- Job: lengthens the forearm of a 160 kg handling robot, between the roll joint's hub and the wrist housing.
- Datum: centre of the hub's end face, z forward, y up. The wrist's face is at z = 450 mm.
- Both neighbours have Ø294 flanges with a Ø214 recess, at least 7 deep.
- Hub: 16 M10 threads on Ø262, the first at 11.25° from x.
- Wrist: 16 clear holes Ø11 at the same places in a 20 mm flange. Its M10 × 40 screws come from the wrist side, over 2 mm washers.
- Each joint has a 10 mm dowel on Ø262 at the top, reaching 10 into each side.
- A cable bundle up to 52 mm thick runs through and twists.
- Peak loads: 10 kN m bending, 2.4 kN m twist.
- Painted, indoor use. 200 a year.

Bending governs, so I want a large thin tube. At 220 outside and 202 inside the section modulus is 302,000 mm³, and 10 kN m gives 33 MPa. Ductile iron, sand cast with a 9 mm wall, bears that easily and brings both flanges in one piece, with no welds at the loaded corners.

Faces and spigots are turned. The spigots are 213.94 across and 5 long, so they centre in the recesses without touching bottom. The rear flange is 18 thick with clear holes, and its screws go in from beside the barrel. The front flange is 22 thick and tapped M10, because the wrist's screws come from the other side; they engage by 18 mm. The worst screw sees 4 × 10,000 / (16 × 0.262) = 9.5 kN. Behind each flange the barrel thickens to 228 and tapers back, which eases the corner and still clears the screw heads. There is a small raised pad on top of the barrel.

CAD program (CadQuery, mm):

```python
"""Extension tube."""

import math
import cadquery as cq

TAPPED, CLEAR = 10, 11  # M10
STOCK = 3  # machining stock on castings
SPIGOT_PLAY = 0.06
LEAD = 1  # lead-in of each seat
DOWEL_D, DOWEL_L = 10, 20

TUBE_D, TUBE_BORE, TUBE_L, TUBE_FLANGE, TUBE_FLANGE_REAR, TUBE_FLANGE_FRONT = 220, 202, 450, 294, 18, 22
SPIGOT_D, SPIGOT_L, TUBE_NECK = 214, 5, 228
TUBE_PCD = 262


def tube_pad():
    return (
        cq.Workplane(cq.Plane((0, TUBE_D / 2 - 4, 290), (0, 0, 1), (0, 1, 0)))
        .placeSketch(cq.Sketch().rect(62, 34).vertices().fillet(6))
        .extrude(12, taper=5)
        .faces(">Y")
        .edges()
        .fillet(2)
    )


def tube_profile():
    """Half section. The faces of both flanges and the spigots are turned."""
    r, flange, spigot, neck, bore = TUBE_D / 2, TUBE_FLANGE / 2, (SPIGOT_D - SPIGOT_PLAY) / 2, TUBE_NECK / 2, TUBE_BORE / 2

    def end(z, way, t):
        points = [
            (bore, -SPIGOT_L),
            (spigot - LEAD, -SPIGOT_L),
            (spigot, LEAD - SPIGOT_L),
            (spigot, 0),
            (flange - 1, 0),
            (flange, 1),
            (flange, t),
            (neck, t),
            (neck, t + STOCK),
            (r, t + 14),
        ]
        return [(radius, z + way * along) for radius, along in points]

    return end(0, 1, TUBE_FLANGE_REAR) + end(TUBE_L, -1, TUBE_FLANGE_FRONT)[::-1]


def screw_holes(z, d, depth):
    return (
        cq.Workplane("XY", origin=(0, 0, z))
        .polarArray(TUBE_PCD / 2, 11.25, 360, 16)
        .circle(d / 2)
        .extrude(depth)
    )


def dowel_hole():
    """The room of a drilled and reamed hole that goes up from z = 0."""
    r, depth = DOWEL_D / 2, DOWEL_L / 2 + 2
    return (
        cq.Workplane("XZ", origin=(0, TUBE_PCD / 2, 0))
        .polyline([(0, 0), (r, 0), (r, depth), (0, depth + r / math.tan(math.radians(59)))])
        .close()
        .revolve(360, (0, 0, 0), (0, 1, 0))
    )


tube = (
    cq.Workplane("XZ")
    .polyline(tube_profile())
    .close()
    .revolve(360, (0, 0, 0), (0, 1, 0))
    .union(tube_pad())
    .cut(screw_holes(0, CLEAR, TUBE_FLANGE_REAR))
    .cut(screw_holes(TUBE_L, TAPPED, -TUBE_FLANGE_FRONT))
    .cut(dowel_hole())
    .cut(dowel_hole().mirror("XY").translate((0, 0, TUBE_L)))
)

result = tube
```
